Grip decides how hard a light robot can start and corner. This tyre gives it that grip on smooth indoor panels.

- Wheel rim: ABS, 49.6 mm across at the edges, 50 mm in the middle, 23.6 mm wide, with no flanges.
- Rolling diameter when fitted: 60 to 63 mm.
- A fixed bracket stands 2.9 mm inboard of the rim's edge.
- Weight on the wheel: about 1.3 N.
- Torque to pass from rim to floor: 0.03 N·m running. It must not slip on the rim at 0.093 N·m.
- Fitted and changed by hand, without adhesive.
- 3,000 a year.

Soft silicone grips a smooth floor at low load and stretches on by hand. It is pressed in a shut mould that parts at the tread's crown.

The bore is 1.1 mm under the rim's diameter, a stretch of 2.2%. With a modulus of about 2 MPa and a 6 mm wall, the tyre squeezes the rim with some 0.011 MPa over 3,700 mm², or 40 N. At a friction of 0.5 that holds 20 N, against 0.093/0.0248 = 3.8 N when jammed. The bore follows the rim's slight crown, which keeps the tyre centred without flanges.

Moulded, it is 61 mm across. Stretching may add up to 0.9 mm, still within the range asked.

The side walls bulge 0.7 mm past the rim on each side and leave 2.2 mm to the bracket. The tread is rounded, with its crown 10 mm from the rim's inboard edge, so contact stays near one line and turning on the spot scrubs less.

CAD program (CadQuery, mm):

```python
"""Tyre."""

import cadquery as cq

WHEEL_D = 61
WHEEL_W = 25
HUB_W = 23.6
RIM_R = 24.8
RIM_CROWN_R = 25
TYRE_STRETCH = 0.55
TYRE_CROWN_Z, TYRE_INNER_R, TYRE_OUTER_R, TYRE_EDGE = 10, 30.3, 29.6, 1.6
TYRE_BULGE = 0.7  # each side wall stands proud of the rim


def rim_seat(less=0.0):
    """The rim's outside (r, z), which the tyre is stretched over."""
    return [(RIM_R - less, 0), (RIM_CROWN_R - less, HUB_W / 2), (RIM_R - less, HUB_W)]


seat, crown = rim_seat(TYRE_STRETCH), (WHEEL_D / 2, TYRE_CROWN_Z)
inner, outer = (TYRE_INNER_R, -TYRE_BULGE), (TYRE_OUTER_R, WHEEL_W - TYRE_BULGE)
section = (
    cq.Sketch()
    .segment(inner, seat[0])
    .segment(seat[0], seat[1])
    .segment(seat[1], seat[2])
    .segment(seat[2], outer)
    .edge(cq.Edge.makeTangentArc(cq.Vector(*crown), cq.Vector(0, 1), cq.Vector(*outer)))
    .edge(cq.Edge.makeTangentArc(cq.Vector(*crown), cq.Vector(0, -1), cq.Vector(*inner)))
    .assemble()
    .reset()
    .vertices(">Y")
    .fillet(TYRE_EDGE)
    .reset()
    .vertices("<Y")
    .fillet(0.5)
    .reset()
)
tyre = cq.Workplane("XZ").placeSketch(section).revolve(360, (0, 0, 0), (0, 1, 0))

result = tyre
```
